The shaft tube described here takes drive from a drone's central gearbox to its rear one. Thirty are needed a year.

Measure from the tube's forward end.

- Each end receives a metal plug with a 39.9 mm shank, 40 mm long, bonded in and secured by an 8 mm cross pin, 22 mm from the tube's end. The plugs' 45 mm shoulders stand 1,406.5 mm apart.
- A bearing sleeve with a 45.15 mm bore is bonded on, centred near 680 mm. Its bearing sits in rubber.
- Torque is 144 N m at take-off, at 5,978 rpm.
- The first bending speed must lie above running speed.
- The tube runs inside the fuselage, in warm and sometimes damp air.

At 5,978 rpm, whirling matters more than strength. I take drawn 6061-T6 tube, 45 mm outside with a 2.5 mm wall, sawn to 1,406.5 mm. It fits the plugs and the sleeve as drawn, with a glue line at each.

Held only at its ends, the tube would whirl at about 3,600 rpm. The bearing leaves a longest span of 726 mm, which on a rigid support whirls near 13,600 rpm. The rubber lowers that, so the margin must be measured on a run-up.

Torsion is small: 144,000 / 6,720 mm³ = 21 MPa. The cross-pin holes are the critical spot. If a bond fails, the pin carries 144 / 0.0425 = 3.4 kN on each wall, or 170 MPa of bearing pressure, which the alloy stands. The holes are 7.97 mm, reamed through tube and plug together after bonding, so that the pin grips both. The tube is left bare.

CAD program (CadQuery, mm):

```python
"""Rear shaft."""

import cadquery as cq

MAST_X = 1350
PIN_FIT = 7.97

CENTRE_X = 400  # from the drone's middle to the bulkhead that carries the central gearbox
TAPER_W = 22
SPACER_L = 14
PAIR_L = 2 * TAPER_W + SPACER_L
SHIM = 0.5  # DIN 988 rings, chosen from 0.1 to 1: one behind each bevel gear sets its mounting distance, and one at a shaft's other bearing its preload or float
MITRE_FOOT = -66  # the mounting distance, from the apex
YOKE_L = 31
DISC_T = 7
TUBE_D = 45
TUBE_WALL = 2.5
PIN_AT = 22
FLANGE_COLLAR = 12
STUB_START = 7
STUB_COLLAR = 48

NOSE_END, MAIN_END = PAIR_L + SHIM - MITRE_FOOT, 32
MAIN_X = CENTRE_X - 44
SHAFT_ENDS = 2 * (YOKE_L + DISC_T) + FLANGE_COLLAR + STUB_START + STUB_COLLAR
TUBE_L = MAST_X + MAIN_X - MAIN_END - NOSE_END - SHAFT_ENDS

pin_holes = (
    cq.Workplane("YZ")
    .pushPoints([(0, PIN_AT), (0, TUBE_L - PIN_AT)])
    .circle(PIN_FIT / 2)
    .extrude(TUBE_D, both=True)
)

tube = (
    cq.Workplane("XY")
    .circle(TUBE_D / 2)
    .circle(TUBE_D / 2 - TUBE_WALL)
    .extrude(TUBE_L)
    .cut(pin_holes)
)

result = tube
```
